- Carries one finger of a two-jaw gripper; slides 8 mm outward to open. 800 a year.
- Datum: gripper's centre and base; x outward, z toward the fingers; closed position.
- Guide in the housing: floor at z 27, T-slot 20 wide and 5 high, then 15 wide up to the top at z 47.5; it ends at x 48.
- Drive: a central hook with a T-head, 9 wide and 2.5 thick on a 4 mm web; 2.83 mm behind the head the hook is 9 wide again. Its outer face leans 45° inward going up and meets z 27.2 at x 19.
- The opposite jaw mirrors this one about x 0.
- A lid on the housing covers x up to 9, from z 47.5 to 48.7.
- Finger: seat at z 49, two M4 screws at x 14.2 and 34.2, each with a 6 mm centring sleeve 4 mm long.
- Load: 208 N outward at z 98, two million times; coolant and chips.

The finger's lever decides the shape: 208 N acting 68 mm above the guide tips the jaw with 14 N m. The T-foot is therefore as long as the drive allows, with about 33 mm at full width, and the jaw ends at x 41, so it stands only 1 mm out of the guide when open.

Sliding under that load calls for 16MnCr5, milled soft, case-hardened all over but for the M4 threads, which are masked against the carbon so that they stay tough, ground on guide and pulling faces, and blackened. The foot is 19.91 × 4.91 mm in its 20 × 5 mm slot. The neck has 0.25 mm a side and does not guide.

A 45° T-slot, 9.3 wide and 2.66 thick, takes the hook with 0.08 mm clearance on each working face. The inner end starts at x 0.5, so the closed jaws do not touch. Up to x 9.6 the top stays 0.2 mm under the lid; beyond it rises to the finger's seat, with M4 threads 7.6 mm deep and sleeve seats of 6.03 mm.

The model, in CadQuery:

```python
"""Parallel jaw."""

from math import cos, radians, tan
import cadquery as cq

M4 = (4, 0.7)
GUIDE_PLAY = 0.09
NOSE = 0.8
HOOK_T, HOOK_PLAY = 2.5, 0.08
HOOK_GAP, NECK_GAP, LID_GAP = 0.3, 0.25, 0.2  # where faces pass without guiding
JAW_TAP = 7.6
SLEEVE_D = 6
SLEEVE_L = 4
SLEEVE_SEAT = SLEEVE_D + 0.03
WEDGE2 = 45
HIGH2 = 47.5
FLOOR2, FLANGE2_T, FLANGE2_W, NECK2_W = 27, 5, 20, 15
JAW2_IN, JAW2_OUT, JAW2_PAD, JAW2_TOP, JAW2_SCREWS = 0.5, 41, 9.6, 49, (14.2, 34.2)
HOOK2_W = 9
WEB2_W = 4
HOOK2_FOOT = 19


def both_sides(half):
    return [*half, *[(-x, y) for x, y in reversed(half)]]


def spun(profile):
    """A solid of revolution about z from (radius, z) corners."""
    return cq.Workplane("XZ").polyline(profile).close().revolve(360, (0, 0, 0), (0, 1, 0))


def core(thread):
    return round(thread[0] - thread[1], 2 if thread[0] < 3 else 1)


def drill_depth(thread, depth):
    return depth + 1.5 * thread[1] + 0.05


def incline(foot, base, angle, out=0.0):
    """x against z on the wedge plane that meets z = base at x = foot, moved outward by out."""
    return lambda z: foot - (z - base) * tan(radians(angle)) + out / cos(radians(angle))


def band(inner, outer, low, high):
    return (
        cq.Workplane("XZ")
        .polyline([(inner(low), low), (outer(low), low), (outer(high), high), (inner(high), high)])
        .close()
    )


def finger_seat(thread, depth):
    r, deep = core(thread) / 2, drill_depth(thread, depth)
    seat_r, seat_depth = SLEEVE_SEAT / 2, SLEEVE_L / 2 + 0.1
    return spun([
        (0, 0),
        (0, -deep - r * tan(radians(20))),
        (r, -deep),
        (r, -depth),
        (thread[0] / 2, -depth),
        (thread[0] / 2, -seat_depth),
        (seat_r, -seat_depth),
        (seat_r, -0.3),
        (seat_r + 0.3, 0),
    ])


HOOK2_Z = FLOOR2 + LID_GAP


def wedge2(out):
    return incline(HOOK2_FOOT, HOOK2_Z, WEDGE2, out)


def jaw_plan(half):
    """A jaw seen from above, from the corners on one side of it."""
    return cq.Workplane("XY").polyline([*half, *[(x, -y) for x, y in reversed(half)]]).close()


wide, neck = (FLANGE2_W - GUIDE_PLAY) / 2, NECK2_W / 2 - NECK_GAP
low, shoulder, top = FLOOR2 + GUIDE_PLAY / 2, FLOOR2 + FLANGE2_T - GUIDE_PLAY / 2, HIGH2 - LID_GAP
lip = wedge2(-2 * HOOK_T - HOOK_PLAY)
nose = HOOK2_Z + (lip(HOOK2_Z) - JAW2_IN) / tan(radians(WEDGE2))
flank = [(lip(low), low), (JAW2_OUT, low), (JAW2_OUT, JAW2_TOP), (JAW2_PAD, JAW2_TOP), (JAW2_PAD, top), (JAW2_IN, top), (JAW2_IN, nose)]


def parallel_jaw_plan():
    """Neck and flange each begin with a lead-in."""
    x = lip(FLOOR2 + FLANGE2_T) + NOSE
    return jaw_plan([(JAW2_IN, neck - NOSE), (JAW2_IN + NOSE, neck), (x + neck - wide, neck), (x, wide), (JAW2_OUT, wide)])


jaw = (
    cq.Workplane("YZ")
    .polyline(both_sides([(wide, low), (wide, shoulder), (neck, shoulder), (neck, JAW2_TOP)]))
    .close()
    .extrude(JAW2_OUT)
    .intersect(cq.Workplane("XZ").polyline(flank).close().extrude(FLANGE2_W, both=True))
    .intersect(parallel_jaw_plan().extrude(JAW2_TOP))
    .cut(band(wedge2(-HOOK_T - HOOK_PLAY), wedge2(HOOK_PLAY), 0, JAW2_TOP).extrude((HOOK2_W + HOOK_GAP) / 2, both=True))
    .cut(band(wedge2(-3 * HOOK_T), wedge2(0), 0, JAW2_TOP).extrude((WEB2_W + HOOK_GAP) / 2, both=True))
)

seat = finger_seat(M4, JAW_TAP)
for x in JAW2_SCREWS:
    jaw = jaw.cut(seat.translate((x, 0, JAW2_TOP)))

result = jaw
```
